Between the outer face of an ABS arm and the 3.8 mm head of a 2 mm steel axle there is a gap of 3.5 mm, and this part takes up most of it, so that a toy's roller can't wander sideways. It is loose on the axle, which turns at about 53 rpm in the arm's 2.3 mm hole, must leave about 0.5 mm of play and may be up to 8 mm across. It runs dry, indoors, under side forces below 1.5 N. Yearly need: 100,000.

The collar rubs on steel and ABS without grease, so it is HDPE, which slides well and moulds cheaply. Speed and force are too low for wear to matter.

At 3 mm long it leaves the 0.5 mm of play that is asked for. The bore is 2.3 mm, like the arm's, so the collar never grips the axle, and 0.15 mm lead-ins at both mouths help to thread it on.

It is 5 mm across at the arm. That spreads the side force over a wider ring than the 3.8 mm head would. From there it tapers by 1°, so that it leaves the mould, and the outer edge at the narrow end is rounded to 0.4 mm, where fingers meet it.

The model, in build123d:

```python
"""Collar. A spacer between the stub axle's head and the arm."""

from math import radians, tan
from build123d import *

DRAFT = 1
FINE_DRAFT = 0.5
LEAD_IN = 0.3
ROD_RUN = 2.3
COLLAR_D, COLLAR_L = 5, 3


def bore(diameter, start, end, lead=LEAD_IN, waist=None):
    """The room of a hole along Z, with a lead-in at both mouths. With a waist it is drafted, and has its diameter at that height."""
    def r(z):
        return diameter / 2 + (0 if waist is None else lean(abs(z - waist)))

    inner = [start + lead, *([waist] if waist is not None and start < waist < end else []), end - lead]
    with BuildPart(mode=Mode.PRIVATE) as room:
        with BuildSketch(Plane.XZ):
            Polygon((0, start), (r(start) + lead, start), *[(r(z), z) for z in inner], (r(end) + lead, end), (0, end), align=None)
        revolve(axis=Axis.Z)
    return room.part


def boss(diameter, start, end, draft=FINE_DRAFT):
    """A drafted round along Z, of this diameter at start."""
    with BuildPart(mode=Mode.PRIVATE) as round_:
        with BuildSketch(Plane.XZ):
            Polygon((0, start), (diameter / 2, start), (diameter / 2 - lean(abs(end - start), draft), end), (0, end), align=None)
        revolve(axis=Axis.Z)
    return round_.part


def lean(height, draft=FINE_DRAFT):
    return height * tan(radians(draft))


with BuildPart() as collar:
    add(boss(COLLAR_D, 0, COLLAR_L, DRAFT))
    fillet(collar.edges().group_by(Axis.Z)[-1], 0.4)
    add(bore(ROD_RUN, 0, COLLAR_L, 0.15), mode=Mode.SUBTRACT)

result = collar.part
```
